- A rigid hand for a classroom robot's right forearm. It should read as a hand, and hold a 50 g object hung 78 mm from the elbow axis.
- The forearm is the elbow servo's own case: 40.5 mm over its front and rear faces, 20 mm thick, ending 30 mm below the elbow axis.
- M2 threads in both faces: on the centreline 27.5 mm below the axis, and 7 mm to either side of it 20.5 mm below.
- Two of the case's own tie screws lie 7 mm to either side of the centreline, 27.5 mm below the axis, with their heads sunk in the rear face.
- The upper arm's fork swings 90° each way and sweeps down to 12.5 mm below the axis.
- It will be knocked when the robot falls, and children handle it.
- 1,000 a year.

Fifty grams is only 0.49 N, so I use 1.0 mm 5052-H32 aluminium. One laser-cut blank, bent on a brake and powder coated, gives palm, fingers and thumbs with no joints.

Two cheeks grip the servo's faces, 40.8 mm apart inside, each with a screw 27.5 mm below the axis. Those two screws lie on one line, and a knock would turn the hand about it. The rear cheek therefore has an ear that reaches the two upper threads and locks it. The ear's top is 17 mm below the axis, clear of the fork.

The palm starts just past the end of the case. Beyond it the sheet bends by 27°, 47° and 55°, 129° in all, so the fingers form a hook that keeps a hung load from sliding off. Slots 5.5 mm wide mark out four fingers, which a strip joins at the tips. Each cheek runs on into a thumb 8 mm wide with a round end, and the strip's outer corners are rounded too, for children's hands. Where the palm widens into the knuckles, 58.5 mm below the axis, the sheet stands 0.8 mm proud of the rounded cheek bends. Square corners would scratch there, so both have a 1 mm radius.

CAD program (FreeCAD, mm):

```python
"""Right hand."""

import FreeCAD as App
import Part
from FreeCAD import Vector

C = 1.0  # sheet thickness, and every inside bend radius
FIT = 0.15  # play between the case and each cheek; it takes the powder coat, and the screws spring the cheeks shut
M2_CLEAR = 2.4
M2_CLOSE = 2.2  # for the holes over the case's tie screws
SERVO_W = 20
SERVO_H = 40.5
SERVO_FACE = SERVO_H / 2
HORN_PCD = 14
MOUNT_AT = 20.5  # centre of the case's own hole circle
MOUNT_HOLES = [(-HORN_PCD / 2, -MOUNT_AT), (HORN_PCD / 2, -MOUNT_AT), (0, -MOUNT_AT - HORN_PCD / 2)]
TIE_HOLES = [(side * HORN_PCD / 2, MOUNT_HOLES[2][1]) for side in (-1, 1)]  # over the case's tie screws
CASE_IN = SERVO_FACE + FIT  # half the inside width of a bracket round a case
HAND_BACK = SERVO_W / 2 + FIT
HAND_TOP, PALM_TOP, PALM_END, KNUCKLE = 22, 30.5, 57.5, 60
HAND_EAR = 3.5  # round the two further screws of the rear cheek, which keep the hand from turning
PALM_WINDOW = [(-9, 41), (9, 41), (9, 51), (0, 57), (-9, 51)]  # its tip stops before the bend
FINGER_BENDS, FINGER_LENGTHS = (27, 47, 55), (17.5, 15, 7)
FINGER_SLOT, FINGER_PITCH, KNUCKLE_HOLE = 5.5, 10.5, 8
THUMB_W, THUMB_EDGE, THUMB_ROOT, THUMB_END = 8, 10.5, 52.5, 72


def fold(panel, a, b, angle, t):
    """Bends the sheet at the edge a-b of a panel (metal on the left, + toward the panel's normal); gives the bend and the plane of the flange, y pointing away from the bend."""
    start, end = panel.multVec(Vector(*a)), panel.multVec(Vector(*b))
    along, up = (end - start).normalize(), panel.Rotation.multVec(Vector(0, 0, 1))
    hinge = start + up * (2 * t if angle > 0 else -t)
    axis = -along if angle > 0 else along
    section = Part.Face(Part.makePolygon([start, end, end + up * t, start + up * t, start]))
    bend = section.revolve(hinge, axis, abs(angle))
    turn = App.Rotation(axis, abs(angle))
    middle = hinge + turn.multVec((start + end) * 0.5 - hinge)
    x_dir, z_dir = -along, turn.multVec(up)
    return bend, App.Placement(middle, App.Rotation(x_dir, z_dir.cross(x_dir), z_dir))


def outline(*points):
    """A flat sheet with a polygon through the points as its outline."""
    corners = [Vector(*p) for p in points]
    return Part.Face(Part.makePolygon(corners + corners[:1])).extrude(Vector(0, 0, C))


def both_sides(points):
    return [*points, *[(-x, y) for x, y in reversed(points) if x]]


def corners_at(sheet, *points):
    """The edges through the thickness of a flat sheet at the points."""
    return [e for e in sheet.Edges
            if any(abs(e.CenterOfMass.x - x) + abs(e.CenterOfMass.y - y) < 1e-3 for x, y in points)]


def hole(diameter, x, y):
    return Part.makeCylinder(diameter / 2, C, Vector(x, y, 0))


def strip(width, length, x=0, y=0):
    """A flat rectangle, centred on x and starting at y."""
    return Part.makeBox(width, length, C, Vector(x - width / 2, y, 0))


def place(sheet, plane):
    return sheet.transformed(plane.toMatrix())


rear = -1

back = App.Placement(Vector(0, -HAND_BACK - C, 0), App.Rotation(Vector(1, 0, 0), Vector(0, 0, -1), Vector(0, 1, 0)))
side_on = App.Rotation(Vector(0, 1, 0), Vector(0, 0, 1), Vector(1, 0, 0))  # x along Y, y along Z
flat, half = CASE_IN - C, CASE_IN + C
bars = [-half, *[k * FINGER_PITCH + e * FINGER_SLOT / 2 for k in (-1, 0, 1) for e in (-1, 1)], half]
slots = [k * FINGER_PITCH for k in (-1, 0, 1)]

# palm
palm = outline(*both_sides([(flat, PALM_TOP), (flat, PALM_END + C), (half, PALM_END + C), (half, KNUCKLE)]))
palm = palm.makeFillet(1, corners_at(palm, (-half, PALM_END + C), (half, PALM_END + C)))  # they stand proud of the cheek bends
palm = place(palm.cut(outline(*PALM_WINDOW)), back)

# cheeks
right_bend, _ = fold(back, (flat, PALM_TOP), (flat, PALM_END), 90, C)
left_bend, _ = fold(back, (-flat, PALM_END), (-flat, PALM_TOP), 90, C)
root, thumb = C - HAND_BACK, THUMB_EDGE - THUMB_W
thumb_z = THUMB_W / 2 - THUMB_END
cheek = outline((root, -HAND_TOP), (root, -PALM_END), (root + 3, -PALM_END), (thumb, -THUMB_ROOT),
                (thumb, thumb_z), (THUMB_EDGE, thumb_z), (THUMB_EDGE, -HAND_TOP))
cheek = cheek.makeFillet(3, corners_at(cheek, (root, -HAND_TOP), (THUMB_EDGE, -HAND_TOP)))
cheek = cheek.makeFillet(0.5, corners_at(cheek, (thumb, -THUMB_ROOT)))
thumb_left, thumb_right = Vector(thumb, thumb_z, 0), Vector(THUMB_EDGE, thumb_z, 0)
thumb_arc = Part.Arc(thumb_left, Vector(THUMB_EDGE - THUMB_W / 2, -THUMB_END, 0), thumb_right).toShape()
thumb_tip = Part.Face(Part.Wire([thumb_arc, Part.makeLine(thumb_right, thumb_left)])).extrude(Vector(0, 0, C))
cheek = cheek.fuse(thumb_tip).removeSplitter()
cheek = cheek.cut([hole(M2_CLEAR, *MOUNT_HOLES[2]), *[hole(M2_CLOSE, *p) for p in TIE_HOLES]])
cheeks = [place(cheek, App.Placement(Vector(x, 0, 0), side_on)) for x in (-half, CASE_IN)]

# ear of the rear cheek
top, low = HAND_EAR - MOUNT_AT, -HAND_EAR - MOUNT_AT
ear = outline((-THUMB_EDGE, top), (-THUMB_EDGE, low), (root, low - 1.5), (THUMB_EDGE, low - 1.5), (THUMB_EDGE, top))
ear = ear.makeFillet(3, corners_at(ear, (-THUMB_EDGE, top), (THUMB_EDGE, top)))
ear = place(ear, App.Placement(Vector(rear * (CASE_IN + C / 2) - C / 2, 0, 0), side_on))
screws = [Part.makeCylinder(M2_CLEAR / 2, half + C, Vector(0, y, z), Vector(rear, 0, 0)) for y, z in MOUNT_HOLES[:2]]

# fingers
knuckle_bend, knuckles = fold(back, (half, KNUCKLE), (-half, KNUCKLE), FINGER_BENDS[0], C)
knuckle_sheet = strip(2 * half, FINGER_LENGTHS[0]).cut(hole(KNUCKLE_HOLE, 0, FINGER_LENGTHS[0] / 2))
knuckle_sheet = place(knuckle_sheet, knuckles)

finger_bend, fingers = fold(knuckles, (half, FINGER_LENGTHS[0]), (-half, FINGER_LENGTHS[0]), FINGER_BENDS[1], C)
finger_sheet = strip(2 * half, FINGER_LENGTHS[1])
finger_sheet = finger_sheet.cut([strip(FINGER_SLOT, FINGER_LENGTHS[1], x, 3 * C) for x in slots])
finger_sheet = place(finger_sheet, fingers)

joints = [fold(fingers, (right, FINGER_LENGTHS[1]), (left, FINGER_LENGTHS[1]), FINGER_BENDS[2], C)
          for left, right in zip(bars[::2], bars[1::2])]
joint_bends = [bend for bend, plane in joints]
first, last = joints[0][1], joints[-1][1]
tips = strip(2 * half, FINGER_LENGTHS[2])
tips = tips.makeFillet(2.5, corners_at(tips, (-half, FINGER_LENGTHS[2]), (half, FINGER_LENGTHS[2])))
tips = tips.cut([strip(FINGER_SLOT, 2 * C, x) for x in slots])
tips = place(tips, App.Placement((first.Base + last.Base) * 0.5, first.Rotation))

hand = palm.multiFuse([left_bend, right_bend, *cheeks, ear, knuckle_bend, knuckle_sheet,
                       finger_bend, finger_sheet, *joint_bends, tips])
hand = hand.removeSplitter().cut(screws)

result = hand
Part.show(result)
```
